Front wall of a laboratory instrument's chassis, visible and ethanol-wiped when the door is open. Zero: chamber centre (x), door face (y), bench (z); mm.

- Front mouldings meet it at y 19; the liner starts at 21.5. Moulding screws, 2.9: x ±55/±165, z 34; x -219, z 50/160/265/325/415; x ±160, z 325/415.
- Chamber: 330 x 166, from z 83.
- Side frames: outsides x -237/180; M4 at y 31, z 60/275/410 left, 60/289/410 right. Moulding edges cross at z 291–305 left, 302–305 right.
- Base: z 22; M4 at x ±120.3, y 33.
- Hinge brackets: M4 at x ±120.3, z 38/55. Anchors behind take the door's 16.7 N m to the base.
- Hinge tails, 10 wide, swing through: x ±105, z 35–59.
- Spring legs push up: z 60, x -94.8/-51.8/14.3/57.3.
- Display, keys: x -46…64, z 333…425.
- Switch 10 x 10: x -177, z 285. Magnet, M3: x -152, z 272.
- Cover hooks, 16 wide: x -160/-30/100, under z 434, y 137–143.

600 yearly.

So many units meet at this wall that one sheet with all their holes locates them best. It is 2 mm DC01 steel, laser-cut, folded and powder-coated, because it shows when the door is open.

Lips 22 mm deep lap the side frames and the base. The side lips are parted, from z 290 to 306 on the left and 301 to 306 on the right, to let the mouldings' edges through. The top flange runs back to y 151. Three notches, 17 mm wide, let the cover's hooks drop in and slide forward under it.

Hinge brackets and anchors clamp the sheet between them with M4 screws, so it need not carry the leaning hand alone. The slots for the hinge tails are 11 mm wide, 0.5 mm clear on each side, and end at z 60. That leaves 23 mm of sheet below the chamber opening. Four small slots take the spring legs, which bear on their upper edges.

Behind display and keys a 125 x 92 mm opening leaves room for plugs.

The model, in CadQuery:

```python
"""Front plate."""

import math

import cadquery as cq

PX = (1, 0, 0)
NX = (-1, 0, 0)
PY = (0, 1, 0)
PZ = (0, 0, 1)
NZ = (0, 0, -1)
CLEAR3 = 3.4
CLEAR4 = 4.5
WIDTH, HEIGHT, RIGHT = 435, 445, 189
LEFT = RIGHT - WIDTH
BAND = LEFT + 54                        # right edge of the pillar, cap and left cover
WAIST = 295
GROOVE = 6
BROW = WAIST + GROOVE                   # lower edge of the fascia
HOOD = 137                              # depth of the front mouldings
SEAM = HOOD + GROOVE                    # front edge of the covers
RETURN_ROOM = 5
FLOOR = 16
SHEET, STOUT, PLATE = 2, 3, 6           # thickness of chassis sheet, door backing and base
HOOK_W = 16
HOOK_X = (-160, -30, 100)
FACE, INSET = 19, 7
CH_L, CH_R, CH_TOP = LEFT + INSET, RIGHT - INSET, HEIGHT - INSET - SHEET
BASE_TOP = FLOOR + PLATE
LIP, FIT = 22, 0.5                      # width of screwed flanges; room between plates and bent sheet
DOOR_T = 16
BACKING_Y = DOOR_T - STOUT
HINGE_Y = 8
HINGE_Z = 55
LEAF_X, LEAF_W, TAIL, TAIL_HALF = 105, 10, 22, 4
BRACKET_W = 20
BRACKET_SCREW_Z = 38
BRACKET_X = LEAF_X + (LEAF_W + BRACKET_W) / 2 + 0.3
COIL_WIRE = 1.7
COIL_PITCH = 2
COIL_TURNS = 18.75
COIL_X = (-76, -33, 33, 76)
COIL_R, COIL_L = BACKING_Y - HINGE_Y - COIL_WIRE / 2, COIL_PITCH * COIL_TURNS
MAGNET_AT = (-152, 272)
SWITCH_AT = (-177, 285)
PANEL_Z = 379
CHAMBER_X = 165
DECK = 83
OPENING_H = 166

# x and z of the screws through the face
SILL_BOSSES = [(x, 34) for x in (-165, -55, 55, 165)]
PILLAR_BOSSES, CAP_BOSSES = ([((LEFT + BAND) / 2, z) for z in zs] for zs in ((50, 160, 265), (325, 415)))
FASCIA_BOSSES = [(x, z) for x in (-160, 160) for z in (325, 415)]
TRIM_BOLTS = SILL_BOSSES + PILLAR_BOSSES + CAP_BOSSES + FASCIA_BOSSES
BRACKET_BOLTS = [(side * BRACKET_X, z) for side in (-1, 1) for z in (HINGE_Z, BRACKET_SCREW_Z)]


def flange(start, end, out, up, reach, t):
    """A leg bent toward up, inside radius t, on a sheet that runs toward out; start to end is the outside corner."""
    edge = cq.Vector(*end) - cq.Vector(*start)
    normal = cq.Vector(*out).cross(cq.Vector(*up))
    s = math.sqrt(0.5)
    return (
        cq.Workplane(cq.Plane(origin=start, xDir=out, normal=normal))
        .moveTo(-2 * t, 0)
        .threePointArc((-2 * t + 2 * t * s, 2 * t - 2 * t * s), (0, 2 * t))
        .lineTo(0, reach)
        .lineTo(-t, reach)
        .lineTo(-t, 2 * t)
        .threePointArc((-2 * t + t * s, 2 * t - t * s), (-2 * t, t))
        .close()
        .extrude(edge.dot(normal))
    )


t, b = SHEET, 2 * SHEET
plate = cq.Workplane("XY", origin=(CH_L + b, FACE, BASE_TOP + b)).box(
    CH_R - CH_L - 2 * b, t, CH_TOP - BASE_TOP - 2 * b, centered=False
)
for x, out, gap in ((CH_L, NX, WAIST - RETURN_ROOM), (CH_R, PX, BROW)):
    for z0, z1 in ((BASE_TOP + b, gap), (BROW + RETURN_ROOM, CH_TOP - b - 1)):
        plate = plate.union(flange((x, FACE, z0), (x, FACE, z1), out, PY, LIP, t))
plate = plate.union(
    flange((CH_L + b + 1, FACE, CH_TOP), (CH_R - b - 1, FACE, CH_TOP), PZ, PY, SEAM + 8 - FACE, t)
)
plate = plate.union(
    flange((CH_L + LIP + 5, FACE, BASE_TOP), (CH_R - LIP - 5, FACE, BASE_TOP), NZ, PY, LIP, t)
)

# openings in the face
face = cq.Workplane("XZ", origin=(0, FACE, 0))
chamber = (
    face.center(0, DECK + OPENING_H / 2)
    .rect(2 * CHAMBER_X, OPENING_H)
    .extrude(-t)
    .edges("|Y")
    .fillet(1)
)
display = face.center(8, PANEL_Z).rect(125, 92).extrude(-t).edges("|Y").fillet(4)  # behind the display
leaf_slots = (
    face.pushPoints([(side * LEAF_X, HINGE_Z + TAIL_HALF + 1 - (TAIL + 4) / 2) for side in (-1, 1)])
    .rect(LEAF_W + 1, TAIL + 4)
    .extrude(-t)
)
coil_slots = (
    face.pushPoints([(x - COIL_L / 2, HINGE_Z + COIL_R + COIL_WIRE / 2 - 3 / 2) for x in COIL_X])
    .rect(4, 3)
    .extrude(-t)
)
switch = face.center(*SWITCH_AT).rect(10.2, 10.2).extrude(-t)
plate = plate.cut(chamber).cut(display).cut(leaf_slots).cut(coil_slots).cut(switch)

# notches for the hooks
notches = (
    cq.Workplane("XY", origin=(0, 0, CH_TOP))
    .pushPoints([(x, SEAM - FIT + LIP / 2) for x in HOOK_X])
    .rect(HOOK_W + 2 * FIT, LIP)
    .extrude(-t)
)
plate = plate.cut(notches)

# screw holes in the side flanges
right_holes = (
    cq.Workplane("YZ", origin=(CH_R, 0, 0))
    .pushPoints([(FACE + 12, z) for z in (60, 289, 410)])
    .circle(CLEAR4 / 2)
    .extrude(-t)
)
left_holes = (
    cq.Workplane("YZ", origin=(CH_L, 0, 0))
    .pushPoints([(FACE + 12, z) for z in (60, 275, 410)])
    .circle(CLEAR4 / 2)
    .extrude(t)
)
plate = plate.cut(right_holes).cut(left_holes)

# screw holes for the hinge brackets
bracket_holes = face.pushPoints(BRACKET_BOLTS).circle(CLEAR4 / 2).extrude(-t)
anchor_holes = (
    cq.Workplane("XY", origin=(0, 0, BASE_TOP))
    .pushPoints([(side * BRACKET_X, FACE + 14) for side in (-1, 1)])
    .circle(CLEAR4 / 2)
    .extrude(t)
)
plate = plate.cut(bracket_holes).cut(anchor_holes)

# screw holes for the trim and the door magnet
trim_holes = face.pushPoints(TRIM_BOLTS + [MAGNET_AT]).circle(CLEAR3 / 2).extrude(-t)
plate = plate.cut(trim_holes)

result = plate
```
